We need a post that joins a drone's hub frame to its landing gear through a plastic floor, without any bolt squeezing the plastic.

Take the top of the floor's backing plate as zero. The backing plate is 2 mm thick with a 10.3 mm hole; the plastic floor under it is 3 mm with a 10 mm hole. A landing gear fitting lies against the floor's underside, at -5 mm, and sends up an M5 screw that reaches 10 mm past that face. The hub plate's underside is at +44.5 mm; an M5 screw comes down through it and reaches 9 mm below.

A hard touchdown presses each post with 1.2 kN, and the slung load pulls it with 170 N. Water may stand under the floor and must not climb into the body. Make 240 a year.

Both metal faces have to bear on metal, so the post's length is set by them: 49.5 mm from end to end. I turn it from 6061 bar, foot first.

The foot is 9.9 mm across and 5 mm long. It passes the 10 mm hole and ends level with the floor's underside, so the lower screw pulls the fitting against aluminium. Above it the post widens to 12 mm, and this shoulder sits on the backing plate.

The weakest section is the foot round its M5 thread: 77 less 20 leaves 57 mm². At 1.2 kN that is 21 MPa, so nothing thicker is needed.

Each end is tapped 12 mm deep in a 14.5 mm hole, more than either screw uses. The holes are blind, with 20.5 mm of solid metal between them, so no water climbs through. Round the foot the floor's hole leaves 0.05 mm a side, which water would climb, so the foot must be bedded in adhesive sealant when it is fitted, as the backing plate is. A 0.5 mm chamfer leads the foot into its holes.

The part in build123d (millimetres):

```python
"""Pillar. Tapped blind at both ends, so that no water climbs it."""

from build123d import *

ARM_Z = 801
TAP_DRILL = {3: 2.5, 4: 3.3, 5: 4.2}
BODY_WALL = 3
FLOOR_Z = 725
HUB_T = 3
SOCKET_FLAT = 23.5
LOWER_Z = ARM_Z - SOCKET_FLAT - HUB_T
PACK_FLOOR_T = 2
PILLAR_Z = FLOOR_Z + BODY_WALL + PACK_FLOOR_T
PILLAR_D = 12
PILLAR_FOOT_D = 9.9
PILLAR_TAP = 12
PILLAR = ([(PILLAR_FOOT_D, FLOOR_Z - PILLAR_Z, 0.5), (PILLAR_FOOT_D, 0), (PILLAR_D, 0), (PILLAR_D, LOWER_Z - PILLAR_Z, 0.4)], [])
DOWN = (Align.CENTER, Align.CENTER, Align.MAX)
CUT = Mode.SUBTRACT
FLIP = Rot(180, 0, 0)


def outline(rows, plane=Plane.XY):
    """A polygon through rows of (a, b, corner radius)."""
    with BuildSketch(plane) as sketch:
        Polygon(*[row[:2] for row in rows], align=None)
        for a, b, radius in (row for row in rows if any(row[2:])):
            fillet(sketch.vertices().sort_by_distance((a, b, 0))[0], radius)
    return sketch.sketch


def half_section(piece):
    """Outside and bore of a turned outline as points of (radius, place), with the chamfers cut."""
    outside, bore = piece
    bore = bore or [(0, outside[0][1]), (0, outside[-1][1])]
    loop = [(row[0] / 2, *row[1:]) for row in outside + bore[::-1]]
    sides = [], []
    for k, (r, z, *size) in enumerate(loop):
        here = Vector(r, z)
        beside = [Vector(*loop[(k + way) % len(loop)][:2]) for way in (-1, 1)]
        points = [here + (p - here).normalized() * size[0] for p in beside] if size else [here]
        sides[k >= len(outside)].extend((p.X, p.Y) for p in points)
    return sides[0], sides[1][::-1]


def turned(piece, axis=Axis.Z):
    """The half section of a turned outline, as a sketch to revolve about that axis."""
    outside, bore = half_section(piece)
    return outline([p if axis == Axis.Z else p[::-1] for p in outside + bore[::-1]], Plane.XZ)


with BuildPart() as pillar:
    revolve(turned(PILLAR), axis=Axis.Z)
    with Locations(Pos(0, 0, LOWER_Z - PILLAR_Z), Pos(0, 0, FLOOR_Z - PILLAR_Z) * FLIP):
        Cylinder(2.5, PILLAR_TAP, align=DOWN, mode=CUT)
        Cylinder(TAP_DRILL[5] / 2, PILLAR_TAP + 2.5, align=DOWN, mode=CUT)

result = pillar.part
```
